The push handle of a hospital cart is a cross tube with foam grips. Its open ends need closing.

- Tube: 25 mm outside, 21 mm bore, ending 190 mm from the cart's middle.
- Foam sleeve: 32 mm outside, ending flush with the tube.
- The wheels reach 230 mm from the middle; the handle must stay inside that, so that door frames meet the wheels first.
- The ends get knocked, and hands slide over them. No sharp edges, and the foam must not peel.
- They should be easy to see.
- Never removed; wiped daily with disinfectant.
- Quantity: 300 a year.

A plug with a domed head closes the tube and covers the foam's end in one piece. It is turned from yellow ABS bar: the colour goes right through, so knocks do not show, and 300 a year do not pay for a mould.

The plug is 20.7 mm across, which leaves 0.15 mm all round for glue in the 21 mm bore. At 15 mm length it offers over 900 mm² of glued surface.

The head is 34 mm across, 1 mm more than the foam on every side. A hand or a door frame that slides along then meets the cap and cannot lift the foam's edge. Its outer edge is rounded to 12 mm.

It stands out 19 mm, so the handle ends 209 mm from the middle, 21 mm inside the wheels.

The part in CadQuery (millimetres):

```python
"""Grip cap. z = 0 is the tube's end, 190 mm from the cart's middle, and z points outward."""

import cadquery as cq

LEAD_IN = 0.5
GRIP_TUBE = 25
GRIP_WALL = 2
GRIP_D = 32
GRIP_CAP = 19

GRIP_PLUG = GRIP_TUBE - 2 * GRIP_WALL - 0.3

# Half the section, turned about z
cap = (
    cq.Workplane("XZ")
    .moveTo(0, -15)
    .lineTo(GRIP_PLUG / 2 - 1, -15)
    .lineTo(GRIP_PLUG / 2, -14)
    .lineTo(GRIP_PLUG / 2, 0)
    .lineTo(GRIP_D / 2 + 1 - LEAD_IN, 0)
    .lineTo(GRIP_D / 2 + 1, LEAD_IN)
    .lineTo(GRIP_D / 2 + 1, GRIP_CAP - 12)
    .tangentArcPoint((GRIP_D / 2 + 1 - 12, GRIP_CAP), relative=False)
    .lineTo(0, GRIP_CAP)
    .close()
    .revolve(360, (0, 0, 0), (0, 1, 0))
)

result = cap
```
